Datum: the flange face of a servo motor whose shaft points down into a gear room.

- The part takes the motor's torque to a large wheel: 24 N m rated, 65 N m peak, reversing, at up to 2,750 rpm.
- Motor shaft: 32 across, from a shoulder of 40 at 2 below the datum to its end at 58. It has a key 10 wide that stands 3 proud, and an M10 thread in its end.
- Wheel: 108 teeth, module 2.5, 20°, at a centre distance of 165, from 36 to 66 below the datum.
- The motor must come out with this part on it, through a hole of 76.
- A housing lies 86 below the datum.
- Oil bath. 100 a year.

At a centre distance of 165 the mating wheel calls for 24 teeth. They also suit the shaft: between keyway and tooth root there are 26.9 − 19.3 = 7.6 mm of steel, three modules. With 22 teeth it would be 5.1.

The tips are 65 across, so the pinion passes the 76 hole with the motor. It is turned from 16MnCr5, hobbed and case-hardened. The peak tooth force of 2.2 kN gives about 85 MPa at the root over the wheel's 30 mm.

The teeth are 32 long, 2 more than the wheel's on the motor's side. Above them a plain hub of 50, 32 long, reaches up to the shaft's shoulder. The lower end is flush with the wheel at 66, which leaves 20 above the housing for a washer and a screw head. The screw draws the pinion against the shoulder, and the key takes the torque.

The model, in build123d:

```python
"""A1 pinion. z = 0 is its end at the shaft's shoulder, 2 below the motor's flange face, and +z points down, away from the motor."""

import math
from types import SimpleNamespace as Sizes
from build123d import *

LEAD_IN = Sizes(high=1.5, angle=20)  # the cone over which a seal or a spline goes on
MAIN_MOTOR = Sizes(square=192, flange=18, body=180, long=300, pilot=180, pcd=215, m=12, shaft=32, reach=58, key=10, key_high=3, end=10, stator=160, rotor=94, journal=40, brake=120, plug=36)
A1_SPUR = Sizes(module=2.5, pinion=24, wheel=108, wide=30, z=420, pilot=130, pcd=160, n=6, hub=50)
BELL = Sizes(d=504, skirt=408, crown=300, top=482, room=(436, 404), gear_room=(288, 456), motor_face=486)
Z = Vector(0, 0, 1)


def polar(r, angle):
    return r * math.cos(math.radians(angle)), r * math.sin(math.radians(angle))


def spur_outline(module, teeth, backlash=0.08, addendum=1):
    """Involute teeth of 20 degrees, the first on +x; backlash and addendum are in modules."""
    pitch, angle = module * teeth / 2, math.radians(20)
    base, tip, root = pitch * math.cos(angle), pitch + addendum * module, pitch - 1.25 * module
    involute = lambda a: math.tan(a) - a
    half = lambda r: math.degrees((math.pi / 2 - backlash) / teeth + involute(angle) - involute(math.acos(min(base / r, 1))))
    low = max(base, root)
    radii, foot = (low, (low + tip) / 2, tip), math.degrees(0.7 * (low - root) / root)
    edges = []
    for k in range(teeth):
        mid = 360 * k / teeth
        rise, fall = [polar(r, mid - half(r)) for r in radii], [polar(r, mid + half(r)) for r in radii[::-1]]
        edges += [Edge.make_three_point_arc(*rise), Edge.make_line(rise[-1], fall[0]), Edge.make_three_point_arc(*fall)]
        edges.append(Edge.make_line(polar(root, mid + half(low) + foot), polar(root, mid + 360 / teeth - half(low) - foot)))
        if low > root:
            edges += [Edge.make_three_point_arc(*[polar(root + up * (low - root), mid + way * (half(low) + out * foot)) for up, out in ((1, 0), (0.32, 0.29), (0, 1))]) for way in (1, -1)]
    return Face(Wire(edges))


def spun(points, plane=Plane.XY):
    """The solid that the section (r, z) gives round the plane's normal."""
    return Solid.revolve(Face(Wire.make_polygon([(r, 0, z) for r, z in points])), 360, Axis.Z).moved(plane.location)


def revolved(points, plane=Plane.XY, mode=Mode.ADD):
    add(spun(points, plane), mode=mode)


FEATURES = []


def noted(kind, plane, tools=(), **sizes):
    FEATURES.append(Sizes(kind=kind, plane=plane, **sizes))
    if tools:
        add(list(tools), mode=Mode.SUBTRACT)


def stepped(z0, steps, way, leads=None):
    """The line (r, z) along steps (diameter, to z), with its outer corners broken 0.5; way is 1 outside, -1 in a bore. leads: the height of the lead-in at each corner (diameter, z) that has one."""
    line, radii = [], [d / 2 for d, _ in steps]
    for k, (d, z1) in enumerate(steps):
        r = d / 2
        for z, inward in ((z0, 1), (z1, -1)):
            broken = d > 0 and (k - inward not in range(len(steps)) or way * (r - radii[k - inward]) > 0.9)
            lead = (leads or {}).get((d, z))
            high, long = (lead, round(lead / math.tan(math.radians(LEAD_IN.angle)))) if lead else (0.5, 0.5)
            line += [(r - high * way, z), (r, z + long * inward)][::inward] if broken else [(r, z)]
        z0 = z1
    return line


def turned(z0, outside, inside=None, leads=None):
    """A turned body along z; outside and inside are steps (diameter, to z) from z0."""
    inside = inside or [(0, outside[-1][1])]
    revolved(stepped(z0, outside, 1, leads) + stepped(z0, inside, -1, leads)[::-1])
    noted("turn", Plane.XY, z0=z0, outside=outside, inside=inside, leads=leads)


def hobbed(module, teeth, z0, z1):
    blank = Solid.make_cylinder(module * (teeth / 2 + 2), z1 - z0, Plane.XY.offset(z0))
    gaps = blank.cut(Solid.extrude(spur_outline(module, teeth).moved(Pos(0, 0, z0 - 1)), Z * (z1 - z0 + 2)))
    noted("hob", Plane.XY, gaps.solids(), module=module, teeth=teeth, z0=z0, z1=z1)


def keyway(w, to, z0, z1):
    """A hub's keyway, on +x (DIN 6885)."""
    noted("broach", Plane.XY, [Solid.make_box(to, w, z1 - z0, Plane((0, -w / 2, z0)))], w=w, to=to, z0=z0, z1=z1)


A1_PINION_LONG = BELL.motor_face - 2 - A1_SPUR.z

gear, motor, teeth = A1_SPUR, MAIN_MOTOR, A1_PINION_LONG - A1_SPUR.wide - 2
with BuildPart() as pinion:
    turned(0, [(gear.hub, teeth), (gear.module * (gear.pinion + 2), A1_PINION_LONG)], [(motor.shaft + 0.02, A1_PINION_LONG)])
    hobbed(gear.module, gear.pinion, teeth, A1_PINION_LONG)
    keyway(motor.key, motor.shaft / 2 + motor.key_high + 0.3, 0, A1_PINION_LONG)

result = pinion.part
```
